- Input half of a toy gearbox's slip clutch. It turns with its mate until overloaded, then rises and skips.
- Datum: the end face of the acetal output half, outward positive, in mm. Six dogs stand 0.8 high on it, between radii 2.4 and 4.2, with 52° flanks.
- It slides and turns on a 3 mm steel shaft.
- The case's fixed journal round the output half, 12 across with a 9.2 bore, ends at 0.6. This part stops on it after 0.2, which limits the clutch's inward float.
- Spring: 7.4 outside, 5.6 inside, fitted 8.6 long against a 7 mm collar at 10.6. It presses with 18 N, and 21 N at the crests.
- Driven by a 12-tooth pinion, module 0.5, 20°, profile shift +0.25, 15 mm away, from 8.4 to 11.6. A wheel on the pinion's axis, 18.8 across, spins from 5.9 to 8.4.
- Ratio 4:1; slips at 0.16 N m.
- Greased, closed gearbox, 100,000 a year.

The hard part is keeping a thin gear square while it is lifted off its dogs. I give it a hub with an 8.8 mm long bore on the 3 mm shaft, and put the spring round that hub inside a cup, so the length costs no extra height.

- Forty-eight teeth, 2.5 mm wide, give the 4:1. They carry 0.16 / 0.012 = 13 N. When the dogs lift the gear 0.76 mm, about 2 mm of tooth still meshes.
- The cup is about 10.4 mm across at most, because the neighbouring wheel leaves a radius of only 15 - 9.4 = 5.6 mm. Its 7.8 mm bore clears the spring.
- The cup's floor is 1.2 mm thick, which sets the spring at 8.6 mm.
- The hub stops 1 mm short of the collar, so 0.2 mm remains at full lift.

It is injection moulded in PA6, which wears better against the acetal dogs than acetal on acetal.

The model, in build123d:

```python
"""Clutch gear."""

import math
from functools import cache
from build123d import *

DRAFT, BORE_DRAFT = 1, 0.6
RUN = 0.2  # running clearance on the diameter of moulded bores
GAP = 0.2  # end float, and the gap between mouldings that only pass each other
FINE = 0.5
SHIFT = 0.25
CLUTCH_TEETH = 48
FACE, TIER, FIRST_TIER = 2.5, 2.9, 32.7  # tooth width; step from gear to gear; inner face of the first. This, DOG_D and COLLAR_AT are measured from the gearbox's middle plane, 32.6 inward of the datum
DOG_D = 32.6
DOG_H = 0.8
DOGS = 6
DOG_FLANK = 52
DOG_R, DOG_SLACK = (2.4, 4.2), 0.04
CUP_D, CUP_BORE, CUP_FLOOR, GUIDE_D = 10.4, 7.8, 1.2, 5
SHAFT_D = 3
COLLAR_AT = 43.2


def polar(at, reach, angle):
    return (at[0] + reach * math.cos(math.radians(angle)), at[1] + reach * math.sin(math.radians(angle)))


def posts(spots, d, root, tip, draft=DRAFT, mode=Mode.ADD):
    """Round bosses from root to tip, d across at the tip."""
    height, way = abs(tip - root), (0, 0, 1 if tip > root else -1)
    grown = d / 2 + height * math.tan(math.radians(draft))
    planes = [Plane((x, y, root), x_dir=(1, 0, 0), z_dir=way) for x, y in spots]
    solids = [Solid.make_cone(grown, d / 2, height, p) if draft else Solid.make_cylinder(d / 2, height, p) for p in planes]
    add(solids, mode=mode)
    return solids


def holes(spots, d, mouth, floor, draft=0):
    """Cored holes from mouth to floor, d across at the floor."""
    posts(spots, d, mouth, floor, draft, Mode.SUBTRACT)


def turned(*outline):
    """A solid of revolution about z, from (radius, z) corners."""
    return Solid.revolve(Face(Wire.make_polygon([(r, 0, z) for r, z in outline])), 360, Axis.Z)


def tooth(teeth, module, shift, backlash):
    """One flank of an involute tooth of 20 degrees, from root to tip: (radius, half angle)."""
    pitch, pressure = teeth * module / 2, math.radians(20)
    base, root = pitch * math.cos(pressure), pitch + module * (shift - 1.25)
    tip = pitch + module * (shift + (0.9 if shift > 0 else 1))
    involute = lambda r: math.tan(a := math.acos(min(base / r, 1))) - a
    half = (module * (math.pi / 2 + 2 * shift * math.tan(pressure)) - backlash) / (2 * pitch) + involute(pitch)
    start = max(base, root)
    radii = [root] * (start > root + 0.05) + [start if start > root + 0.05 else root, (start + tip) / 2, tip]
    return [(r, math.degrees(half - involute(r))) for r in radii]


@cache
def gear_face(teeth, module=FINE):
    """A spur gear with a tooth on +x. Pinions are shifted out, and the backlash comes off the wheels."""
    small = teeth < 17
    flank = tooth(teeth, module, SHIFT if small else -SHIFT, 0 if small else 0.2 * module)
    edges = []
    for k in range(teeth):
        rising, falling, following = ([polar((0, 0), r, 360 / teeth * n + side * a) for r, a in flank] for n, side in ((k, -1), (k, 1), (k + 1, -1)))
        for side in (rising, falling):
            edges += [Edge.make_three_point_arc(*side[-3:])] + [Edge.make_line(*side[:2])] * (len(side) > 3)
        edges += [Edge.make_line(rising[-1], falling[-1]), Edge.make_line(falling[0], following[0])]
    face = Face(Wire(edges))
    return face if face.normal_at().Z > 0 else -face


def tier(k):
    return FIRST_TIER + k * TIER


def recess(teeth, hub, top, depth, module=FINE):
    """Thins a wheel to a web between its hub and its rim."""
    rim = module * (teeth / 2 - 1.5) - 1.4
    add(turned((hub, top), (hub + 0.1, top - depth), (rim - 0.1, top - depth), (rim, top)), mode=Mode.SUBTRACT)


def dogs(z, way, phase, slack):
    """The clutch's teeth, whose flanks ride over each other under overload."""
    def section(r):
        half = r * math.tan(math.pi / DOGS / 2) - slack
        lean = DOG_H / 2 / math.tan(math.radians(DOG_FLANK))
        return Wire.make_polygon([(r, -half - lean, z), (r, half + lean, z), (r, half - lean, z + way * (DOG_H - slack)), (r, lean - half, z + way * (DOG_H - slack))])
    one = Solid.make_loft([section(r) for r in DOG_R], ruled=True)
    add([one.rotate(Axis.Z, phase + 360 * k / DOGS) for k in range(DOGS)])


@cache
def make_clutch_gear():
    """Slides on a long hub inside its spring, which keeps it square as the dogs lift it.
    Drawn with z = 0 at the inner face of its teeth, 8.8 outward of the datum, and z outward."""
    floor, guide = DOG_D + DOG_H - tier(3), COLLAR_AT - DOG_H - GAP - tier(3)
    with BuildPart() as gear:
        extrude(gear_face(CLUTCH_TEETH), amount=FACE)
        recess(CLUTCH_TEETH, CUP_D / 2 + 0.3, FACE, 1)
        posts([(0, 0)], CUP_D - 0.2, 0, floor, BORE_DRAFT)
        holes([(0, 0)], CUP_BORE, FACE, floor + CUP_FLOOR, BORE_DRAFT)
        posts([(0, 0)], GUIDE_D, floor + CUP_FLOOR, guide, BORE_DRAFT)
        dogs(floor, -1, 180 / DOGS, DOG_SLACK)
        holes([(0, 0)], SHAFT_D + RUN, floor, guide)
    return gear.part


result = make_clutch_gear()
```
